A spring balancer helps a robot's shoulder carry its arm. Springs push on a piston inside a can, and this part carries their force out to an eye on the arm.

Distances run back from the part's front face.
- Eye: its M30 × 2 shank enters from the front, 40 mm deep, plain for the first 5.
- Piston: bore 36 mm, 42 long, with its front face at 427.
- Behind the piston: a nut M33 × 2, 26 high.
- Guide: bronze, bore 45 mm and about 97 long, greased, with a wiper at its mouth.
- With the arm upright, the can's lid lies at 514.
- Pull: 10.4 to 24 kN over a 211 mm stroke, at every swing of the arm.
- Dust reaches the exposed length.
- Quantity: 3,000 a year.

The part is a long tension member that also slides, so it is turned from 42CrMo4 bright bar. The running length is ground and hard-chromed against dust and wear.

It runs at 44.9 mm in the 45 mm guide. At 427 mm it steps down to 35.96 mm, a close fit in the piston. The shoulder locates the piston, and the nut behind it takes the spring force. A 30 mm relief separates seat and thread. It is the smallest section and bears 24,000 / 707 = 34 MPa.

The eye's thread goes inside the front end, so nothing there is larger than the running diameter and the wiper can pass over it. The thread is 45 mm long, with a 28 mm bore running 17 mm beyond it for the tap. The ring left round it bears 24,000 / 876 = 27 MPa.

The whole part is 499 mm long and stays 15 mm clear of the lid.

The part in build123d (millimetres):

```python
"""Balancer rod. Levels run along z, which points forward, from the pin in the eye: the front face lies at -70, the rear end at -569."""

import math
from collections import namedtuple
from build123d import *

Round = namedtuple("Round", "outside inside", defaults=((),))


def along_z(x=0, y=0):
    return Plane((x, y, 0), x_dir=(1, 0, 0), z_dir=(0, 0, 1))


def stepped(start, *steps):
    """A profile from its first level and (diameter, end level) of each step."""
    levels = [start, *(end for _, end in steps)]
    return [(d, z) for (d, end), begin in zip(steps, levels) for z in (begin, end)]


PITCH = {4: 0.7, 5: 0.8, 6: 1, 8: 1.25, 10: 1.5, 12: 1.75, 16: 2, 20: 2.5}
TAP_RUN = 2.5  # pitches drilled past a thread; every thread is degreased and takes locking compound
DRILL_POINT = 0.5 / math.tan(math.radians(70))  # of the diameter
LEAD_IN = 0.5
Z = along_z()
ROD = Round(stepped(-569, (33, -538), (30, -532), (35.96, -497), (44.9, -70)), stepped(-132, (28, -115), (30, -70)))


def rounded(corners):
    """Each corner as [point], or as [start, middle, end] of its arc."""
    out = []
    for before, corner, after in zip([corners[-1], *corners], corners, [*corners[1:], corners[0]]):
        p = Vector(corner[:2])
        if len(corner) < 3 or not corner[2]:
            out.append([p])
            continue
        a, b = (Vector(before[:2]) - p).normalized(), (Vector(after[:2]) - p).normalized()
        half, r = math.acos(a.dot(b)) / 2, corner[2]
        out.append([p + a * (r / math.tan(half)), p + (a + b).normalized() * (r / math.sin(half) - r), p + b * (r / math.tan(half))])
    return out


def outline(corners):
    runs = rounded(corners)
    edges = []
    for run, following in zip(runs, [*runs[1:], runs[0]]):
        if len(run) == 3:
            edges.append(Edge.make_three_point_arc(*run))
        if (following[0] - run[-1]).length > 1e-6:
            edges.append(Edge.make_line(run[-1], following[0]))
    return Face(Wire(edges))


def revolved(profile):
    return Solid.revolve(Plane.XZ * outline([(c[0] / 2, *c[1:]) for c in profile]), 360, Axis.Z)


def spin(axis, profile, mode=Mode.ADD):
    """Revolves a profile of diameters and levels."""
    sketch = axis.location * (Plane.XZ * outline([(c[0] / 2, *c[1:]) for c in profile]))
    revolve(sketch, Axis(axis.origin, axis.z_dir), mode=mode)


def mouths(holes, lift=0):
    """The place of each hole's mouth, z pointing out of the metal."""
    out = 1 if holes.mouth > holes.end else -1
    return [holes.axis.location * Pos(u, v, holes.mouth + out * lift) * Rot(0 if out > 0 else 180, 0, 0) for u, v in holes.spots]


def drilled_depth(holes):
    return abs(holes.end - holes.mouth) + (TAP_RUN * PITCH[holes.thread] if holes.thread else 0.5)


def drill(*patterns):
    """Holes with their drill points, threads and counterbores."""
    tools = []
    for holes in patterns:
        depth, deep = abs(holes.end - holes.mouth), drilled_depth(holes)
        first = [(holes.thread, -depth)] if holes.thread else [(holes.sink[0], -holes.sink[1])] if holes.sink else []
        tool = revolved([(0, 0.5), *stepped(0.5, *first, (holes.d, -deep)), (0, -deep - DRILL_POINT * holes.d)])
        tools += [place * tool for place in mouths(holes)]
    if tools:
        add(tools, mode=Mode.SUBTRACT)


def chamfered(profile, size=LEAD_IN):
    """A closed profile, outside rising first, with its square outer corners broken."""
    points = [Vector(d / 2, z) for d, z in profile]
    out = []
    for before, p, after in zip([points[-1], *points], points, [*points[1:], points[0]]):
        a, b = p - before, after - p
        if p.X and a.cross(b).Z > 0 and abs(a.dot(b)) < 1e-9 and min(a.length, b.length) > 2 * size:
            out += [p - a.normalized() * size, p + b.normalized() * size]
        else:
            out.append(p)
    return [(round(2 * p.X, 4), round(p.Y, 4)) for p in out]


def section(piece):
    """The closed profile of a turned piece; a bore that stops short is blind."""
    (_, low), (_, high), inside = piece.outside[0], piece.outside[-1], list(piece.inside)
    if not inside:
        inside = [(0, low), (0, high)]
    elif inside[0][1] > low:
        inside = [(0, low), (0, inside[0][1]), *inside]
    return chamfered([*piece.outside, *reversed(inside)])


def make_turned(piece, *holes):
    with BuildPart() as p:
        spin(Z, section(piece))
        drill(*holes)
    return p.part


result = make_turned(ROD)
```
